Wanted: the tine of a tractor-drawn landscape rake. There are 17 on each rake, so 25,500 a year.

It bolts up against the flat underside of a beam with one M8 bolt. Take the bolt's axis and that underside as datum. Between 27 and 44 mm behind the bolt the tine passes out through a slot 26.4 mm wide, with 7.35 mm of height below the seating face. Ahead of the bolt there is 15 mm of room before a washer. The tip must work 250 to 270 mm below the seating face and point forward into the soil.

In normal raking the tip is pushed rearward with about 118 N. On a buried stone it sees 400 N, and must give way and spring back without a set. It scrapes through wet soil and gravel, and owners replace it one at a time.

A tine that gives way and returns is a leaf spring, so it is a flat bar bent into a C. Stock bar of 25.4 × 6.35 mm fits the slot with 1 mm to spare each way. At 400 N the bending stress where it leaves the beam is 400 × 254 / 171 = 595 MPa. Mild steel would stay bent, so it is spring steel hardened to 42 HRC.

The shank runs straight for 50 mm behind the bolt. It then curves through 123 degrees at 124 mm radius and ends in a 76 mm straight tip that points down and forward, 260 mm below the seating face. The long curve spreads the flexing.

The 9 mm hole lies in the straight shank, ahead of the slot's edge where bending is greatest. A 13 mm tail clears the washer. The bar is cropped, holed and formed soft, then oil quenched, tempered and powder coated.

CAD program (FreeCAD, mm):

```python
"""Tine."""

import math

import FreeCAD as App
import Part
from FreeCAD import Vector

INCH = 25.4
TINE_W, TINE_T = INCH, INCH / 4
TINE_TAIL = 13  # shank ahead of the bolt; stops 2 mm short of the washer
TINE_SHANK, TINE_R, TINE_ARC, TINE_TIP = 50, 124, 123, 76  # straight behind the bolt, curve, straight tip
TINE_HOLE = 9


def on_curve(radius, angle, along=0):
    """Point at an angle round the curve from the shank, then along the tangent."""
    a = math.radians(angle)
    return Vector(
        TINE_SHANK + radius * math.sin(a) + along * math.cos(a),
        -TINE_W / 2,
        -TINE_T / 2 - TINE_R + radius * math.cos(a) - along * math.sin(a),
    )


outer, inner = TINE_R + TINE_T / 2, TINE_R - TINE_T / 2

tail_top = Vector(-TINE_TAIL, -TINE_W / 2, 0)
shank_top = Vector(TINE_SHANK, -TINE_W / 2, 0)
outer_end = on_curve(outer, TINE_ARC)
outer_tip = on_curve(outer, TINE_ARC, TINE_TIP)
inner_tip = on_curve(inner, TINE_ARC, TINE_TIP)
inner_end = on_curve(inner, TINE_ARC)
shank_bottom = Vector(TINE_SHANK, -TINE_W / 2, -TINE_T)
tail_bottom = Vector(-TINE_TAIL, -TINE_W / 2, -TINE_T)

profile = [
    Part.LineSegment(tail_top, shank_top),
    Part.Arc(shank_top, on_curve(outer, TINE_ARC / 2), outer_end),
    Part.LineSegment(outer_end, outer_tip),
    Part.LineSegment(outer_tip, inner_tip),
    Part.LineSegment(inner_tip, inner_end),
    Part.Arc(inner_end, on_curve(inner, TINE_ARC / 2), shank_bottom),
    Part.LineSegment(shank_bottom, tail_bottom),
    Part.LineSegment(tail_bottom, tail_top),
]

tine = Part.Face(Part.Wire([edge.toShape() for edge in profile])).extrude(Vector(0, TINE_W, 0))
tine = tine.cut(Part.makeCylinder(TINE_HOLE / 2, TINE_T, Vector(0, 0, -TINE_T)))

result = tine
Part.show(result)
```
